Oil reservoirs in the stern of an undersea vehicle have level scales that the crew reads through openings in the hull. Each opening needs a cover: three on a vehicle, six a year.
- Hull: a cone of 6 mm aluminium sheet. Its outside radius is 311 mm at the middle of the opening and falls by 31 mm per 100 mm aft.
- Opening: 130 mm along the hull, 110 mm across, corner radius 20 mm.
- Four M5 threads in the sheet, 45 mm fore and aft of the middle and 64 mm to each side.
- The sea is on both sides, so depth puts no load on it. A wave can slap it with 24 kPa.
- It comes off with a hand tool and should disturb the flow little.

The cover must follow a cone, and six a year pay for no forming tool. Printing it in PA12 powder gives the curve directly, and nylon doesn't corrode against the aluminium hull.

It lies on the outside and laps the opening by 18 mm all round, so it needs no frame behind the sheet, and a slap presses it on the hull. The outline is 166 x 146 mm with 38 mm corners. The inner face is drawn 0.1 mm off the cone. That alone doesn't keep it from rocking, for a print of this size can be some 0.3 mm out of true; the four screws draw it down on the sheet.

I make it 3.9 mm thick. As a flat plate over the 110 mm span, 24 kPa gives about 7 MPa, and the curve helps. Anything thicker would only stand further into the flow. Four 5.5 mm holes take M5 screws in the lap, clear of the opening's edge.

The part in OpenSCAD (millimetres):

```openscad
// Stern hatch, drawn in its place at the top of the hull.
//
// y runs aft from the nose and z up from the hull's axis; the middle of the opening is at y = 6165, z = 311.

$fn = 96;

HULL_R = 675;
FLANGE_Y = 6056;  // end of tail cone
STERN_LINE = [[344, FLANGE_Y + 2], [253, 6350]];  // [radius, y]
STERN_HATCH = [130, 110];  // over each oil reservoir
STERN_HATCH_Y = 6165;
HATCH_CORNER = 20;
HATCH_LAP = 18;
HATCH_T = 4;
HATCH_PITCH = 90;  // their covers lie on the cones
CLEAR_D = 5.5;  // M5
CONE_FN = 720;

// The line that runs at that distance on the left of a line.
function beside(line, distance) =
    let (d = line[1] - line[0], normal = [-d[1], d[0]] / norm(d))
    [for (p = line) p + distance * normal];

function radius_at(line, y) =
    line[0][0] + (line[1][0] - line[0][0]) * (y - line[0][1]) / (line[1][1] - line[0][1]);

// A place round the hull with z outward and y aft.
module radial(y, angle, r = HULL_R) {
    rotate([0, angle, 0]) translate([0, y, r]) children();
}

// A place on a hull line with z along its outward normal.
module on_line(line, y, angle) {
    slope = atan2(line[1][0] - line[0][0], line[1][1] - line[0][1]);
    radial(y, angle, radius_at(line, y)) rotate([slope, 0, 0]) children();
}

// A hole's room; its mouth is on z = 0.
module through(d, depth) {
    translate([0, 0, -depth - 1]) cylinder(d = d, h = depth + 2);
}

// Straight out from the hull's axis.
module hatchway(size, lap = 0) {
    corner = HATCH_CORNER + lap;
    linear_extrude(height = HULL_R + 20)
        offset(r = corner)
            square([size[1] + 2 * lap - 2 * corner, size[0] + 2 * lap - 2 * corner], center = true);
}

// A row on each side of a hatchway at the top of a cone.
module hatch_screws(line, size, middle) {
    rows = floor(size[0] / HATCH_PITCH) + 1;
    for (k = [0 : rows - 1], side = [1, -1]) {
        y = middle + HATCH_PITCH * (k - (rows - 1) / 2);
        on_line(line, y, side * asin((size[1] + HATCH_LAP) / 2 / radius_at(line, y)))
            children();
    }
}

module shell(line) {
    inner = beside(line, -0.1);
    outer = beside(line, -HATCH_T);
    rotate([-90, 0, 0])
        rotate_extrude($fn = CONE_FN)
            polygon([inner[0], inner[1], outer[1], outer[0]]);
}

module cover(line, size, middle) {
    difference() {
        intersection() {
            shell(line);
            translate([0, middle, 0]) hatchway(size, HATCH_LAP);
        }
        hatch_screws(line, size, middle)
            translate([0, 0, HATCH_T]) through(CLEAR_D, HATCH_T);
    }
}

cover(STERN_LINE, STERN_HATCH, STERN_HATCH_Y);
```
